When a user runs a single strip of tubes in a 96-well thermal cycler, the heated lid plate still presses with up to 200 N, and a loose ring round the wells must limit how far it can squash the tubes. Measured from the centre of the wells at deck level, the wells cover 105.4 x 69.4 mm, the plate is 124 x 84 mm, and the tubes' caps stand between 16.3 and 17.8 mm high, where the plate must touch them first; the lid's rim comes down to 4.4 mm outside 136 x 104 mm and closes in to 130.6 x 98.6 mm at 16 mm, and its gasket meets the deck outside 145 x 111 mm. The plate runs at 105 °C, the block at up to 100 °C, gloved hands lift the ring out for other ware and wipe it with 70% ethanol, and 4,000 a year are needed.

The ring's height decides what it does. It must stay below the lowest caps, at 16.3 mm, or those tubes would lose their pressure; and the lower it is, the further a lone strip gets squashed. I end its four posts at 16.0 mm.

The posts stand at (±58, ±38), under the plate's corners, so a plate that tips over one strip finds a stop on every side. They are 9 mm square and cored from below to 2 mm walls, which keeps the moulding even. If one took the full 200 N, its 48 mm² or so would see under 5 MPa.

A base of 140 x 100 mm, 2 mm thick, fits under the lid's rim and inside the gasket. Its opening of 108 x 72 mm clears the wells by 1.3 mm, so the ring drops in and lifts out freely. A wall 9 mm high stiffens the edge of the opening, with short ribs along its long sides.

The posts touch metal at 105 °C. I injection mould the ring in PBT with 30% glass, which stays stiff there.

The part in CadQuery (millimetres):

```python
"""Support ring. Its posts end below the caps, and take the platen only when a few tubes give under it."""

import cadquery as cq

ROOT_R = 0.6
DECK_Z = 167
PLATEN_Z = 184.1
PITCH, COLUMNS, ROWS = 9, 12, 8
CAP_SQUEEZE = 1.1


def pad(at, size, radius, z0, z1, angle=1):
    """Rounded rectangular prisms from z0 to z1 that narrow toward z1; they have the given size at z0."""
    outline = cq.Sketch().push(at).rect(*size).reset().vertices().fillet(radius)
    return cq.Workplane("XY", origin=(0, 0, z0)).placeSketch(outline).extrude(z1 - z0, taper=angle)


def grown(size, by):
    return size[0] + 2 * by, size[1] + 2 * by


def at_wall_root(edge):
    """The sharp inside corners between the plate, the wall and the posts."""
    x, y, z = (abs(v) for v in edge.Center().toTuple())
    on_plate = abs(z - 2) < 0.01 and x < 65 and y < 45
    post_to_wall = 3 < z < 9.1 and 53.3 < x < 57 and 33 < y < 39
    return on_plate or post_to_wall


def at_rib_root(edge):
    """The sharp inside corners around the ribs."""
    x, y, z = (abs(v) for v in edge.Center().toTuple())
    near_rib = x < 49 and abs(x - 6 * round(x / 6)) < 0.8 and 38 < y < 41
    return near_rib and (abs(z - 2) < 0.01 or (2 < z < 7.1 and y < 39))


POSTS, POST_H = [(x, y) for x in (-58, 58) for y in (-38, 38)], PLATEN_Z - CAP_SQUEEZE - DECK_Z
RIBS = [(k * 6, y) for k in range(-8, 9) for y in (-38.5, 38.5)]

opening = (COLUMNS * PITCH, ROWS * PITCH)
pockets = pad(POSTS, (5, 5), 1.4, -1, POST_H - 2, 2).faces(">Z").edges().fillet(ROOT_R)

support = (
    pad([(0, 0)], (140, 100), 8, 0, 2)
    .union(pad([(0, 0)], grown(opening, 2.4), 4, 1, 9))
    .union(pad(POSTS, (9, 9), 2, 1, POST_H, 2))
    .edges().filter(at_wall_root).fillet(1)
    .union(pad(RIBS, (1.4, 4), 0.3, 1, 7))
    .edges().filter(at_rib_root).fillet(ROOT_R)
    .cut(pad([(0, 0)], opening, 2, 0, 20, -1))
    .cut(pockets)
)

result = support
```
